A drone's folding leg locks when a bolt on top of its sliding rod enters a notch in a nylon hinge tongue. Design that bolt.

- Below: the rod ends in a 4.5 mm stem with an M3 stud, 5.5 mm long, whose first 1 mm is a relief. The bolt seats on the stem and must come off again for repair, by a key from above.
- Round it: a plastic bore, 7.2 mm at its tightest, in which it slides 4 mm.
- Under it: a coil spring round the stem, 5.9 mm outside and 4.7 mm inside, pushing up with 5 to 11 N.
- Above: the notch's floor is 9 mm above the stem's shoulder. The notch's side bears on the bolt's top 3 mm or so, about 7.7 mm from the hinge.
- Load: 10 N sideways at the foot, 92.5 mm from the hinge.
- Wet grass and grit; 20,000 a year.

The foot's 10 N becomes 10 × 92.5 / 7.7 = 120 N on the side of this bolt, so I want metal there, and one that doesn't rust. Stainless 303 machines freely, which matters for 20,000 small turned parts.

The diameter is 7 mm, a drawn bar size, so the outside needs no turning: the bar is drilled, tapped, chamfered and parted. It leaves 0.2 mm in the bore and covers the spring's full 5.9 mm. The length is 9 mm, from the stem's shoulder to the notch's floor.

An M3 thread runs up the middle. The top 2.5 mm is broached to a 3 mm hexagon for the key, which leaves 6.5 mm of thread. The stud ends 1 mm below the socket, so the key always reaches the bottom. This thread alone keeps the rod and foot in the leg, and the motors shake it, so the stud gets medium thread locker, which the key can still break loose. A 0.4 mm chamfer round the top helps the bolt find the notch when the leg swings out.

CAD program (OpenSCAD, mm):

```openscad
// Lock bolt.

$fn = 96;

M3 = 3;
LEAD_IN = 0.4;
PIN_PLAY = 0.05;
BOLT_D = 7;
BOLT_L = 9;
BOLT_KEY = 3;
BOLT_KEY_L = 2.5;
eps = 0.01;

module hexagon(af) {
    circle(r = af / 2 / cos(30), $fn = 6);
}

module bolt() {
    difference() {
        hull() {
            cylinder(d = BOLT_D, h = BOLT_L - LEAD_IN);
            cylinder(d = BOLT_D - 2 * LEAD_IN, h = BOLT_L);
        }
        translate([0, 0, -eps])
            cylinder(d = M3, h = BOLT_L + 2 * eps);
        translate([0, 0, BOLT_L - BOLT_KEY_L])
            linear_extrude(BOLT_KEY_L + eps)
                hexagon(BOLT_KEY + PIN_PLAY);
    }
}

bolt();
```
